On top of a camera adapter's guide tube, this part closes the focusing ring in and holds the removable camera insert, which drops in from above. Taking heights from the tube's end: the tube has a 28.45 mm pilot down to -2 mm and an M30 x 0.75 thread from there to -6.5 mm, where a wave washer of 33 to 39 mm diameter needs backing; the ring has a 40 mm recess and ends at 1.2 mm; the insert, 29.95 mm across, stands at 1.5 mm, with the camera's face at 9.9 mm, and a flat-pointed M4 x 0.5 thumbscrew presses radially into its 28 mm groove at 5.5 mm with about 190 N. The insert must then resist 0.7 N m of twist and a 5 N side load 40 mm above the camera's face; light 14 mm wide passes through, and 3,000 are needed yearly.

Holding 0.7 N m with one thumbscrew decides the seat. It is 30 mm across and 8 mm deep, and opposite the screw an arc of 29.4 mm diameter, milled 0.5 mm off centre, hollows it by 0.2 mm. The insert then bears on two edges 52 degrees to each side. With friction of 0.15 that holds 190 x 0.15 x (14 + 15/cos 52°) = 1.1 N m; a plain bore would hold 0.8.

The body is 42 mm across, which leaves 6 mm of wall for the screw's thread. The insert's floor is 1.5 mm thick with a 22 mm opening, and its underside lands on the tube's end.

I turn it from 6061-T6 and black anodise it. A 28.5 mm register, 1.5 mm long, centres it on the pilot and is cut in one chucking with the thread; a relief separates them. The skirt, 39.8 mm across, runs down inside the ring's recess to back the wave washer and keep dust out.

CAD program (build123d, mm):

```python
"""Upper collar.

The origin is on the insert's floor, 1.5 mm above the tube's end, with Z up.
FLANGE_Z to THUMB_Z are heights above the adapter's lower end.
"""

from build123d import *

BODY_D = 42
EDGE = 0.2                                      # break on turned edges
LEAD_IN = 0.5                                   # chamfer at thread starts and mouths
CLEAR = 0.2                                     # between pieces that only pass each other
RELIEF_W = 1.3
PORT_L = 5
FLANGE_H = 7.5
NECK_D = 30
NECK_L = 4.5
PILOT_D, PILOT_L = 28.5, 2                      # centres the collar
RING_H = 23
RING_GAP = 0.3
RECESS_D = 40                                   # runs round the collar's skirt
COLLAR_H = 8
SEAT_D, SEAT_DEPTH = 30, 8
FLOOR_T, FLOOR_BORE, REGISTER_L = 1.5, 22, 1.5
SCALLOP_D, SCALLOP_AT, SCALLOP_Z = 29.4, 0.5, 0.1                   # hollows the seat opposite the thumbscrew
THUMB_D = 4
WASHER_T = 0.5
SKIRT_D = RECESS_D - CLEAR
FLANGE_Z = PORT_L + FLANGE_H
RING_Z = FLANGE_Z + WASHER_T
COLLAR_Z = RING_Z + RING_H + RING_GAP
FLOOR_Z = COLLAR_Z + COLLAR_H - SEAT_DEPTH
TUBE_Z = FLOOR_Z - FLOOR_T
NECK_Z = TUBE_Z - PILOT_L
SKIRT_Z = NECK_Z - NECK_L
THUMB_Z = COLLAR_Z + COLLAR_H / 2
UP = (Align.CENTER, Align.CENTER, Align.MIN)
DOWN = (Align.CENTER, Align.CENTER, Align.MAX)


def half_section(outline):
    """Half section of a turned piece, from its corners: (diameter, z) or (diameter, z, chamfer)."""
    with BuildSketch(Plane.XZ) as section:
        Polygon(*[(d / 2, z) for d, z, *_ in outline], align=None)
        for d, z, *size in outline:
            if size:
                chamfer(section.vertices().sort_by_distance((d / 2, z, 0))[0], size[0])
    return section.sketch


foot, roof, floor = SKIRT_Z - COLLAR_Z, TUBE_Z - COLLAR_Z, FLOOR_Z - COLLAR_Z
relief, register = NECK_D + 2 * EDGE, roof - REGISTER_L
with BuildPart() as collar:
    revolve(half_section([
        (NECK_D, foot, EDGE), (SKIRT_D, foot, EDGE), (SKIRT_D, 0), (BODY_D, 0, EDGE), (BODY_D, COLLAR_H, EDGE),
        (SEAT_D, COLLAR_H, LEAD_IN), (SEAT_D, floor), (FLOOR_BORE, floor, EDGE), (FLOOR_BORE, roof),
        (PILOT_D, roof), (PILOT_D, register, EDGE), (relief, register), (relief, register - RELIEF_W),
        (NECK_D, register - RELIEF_W)]), Axis.Z)
    # The thumbscrew presses both lands of the insert against the scallop's two edges, as in a vee block
    with Locations((-SCALLOP_AT, 0, floor + SCALLOP_Z)):
        Cylinder(SCALLOP_D / 2, SEAT_DEPTH, align=UP, mode=Mode.SUBTRACT)
    with Locations(Plane.YZ.offset(BODY_D / 2)), Locations((0, THUMB_Z - COLLAR_Z)):
        Cylinder(THUMB_D / 2, (BODY_D - FLOOR_BORE) / 2, align=DOWN, mode=Mode.SUBTRACT)

result = collar.part
```
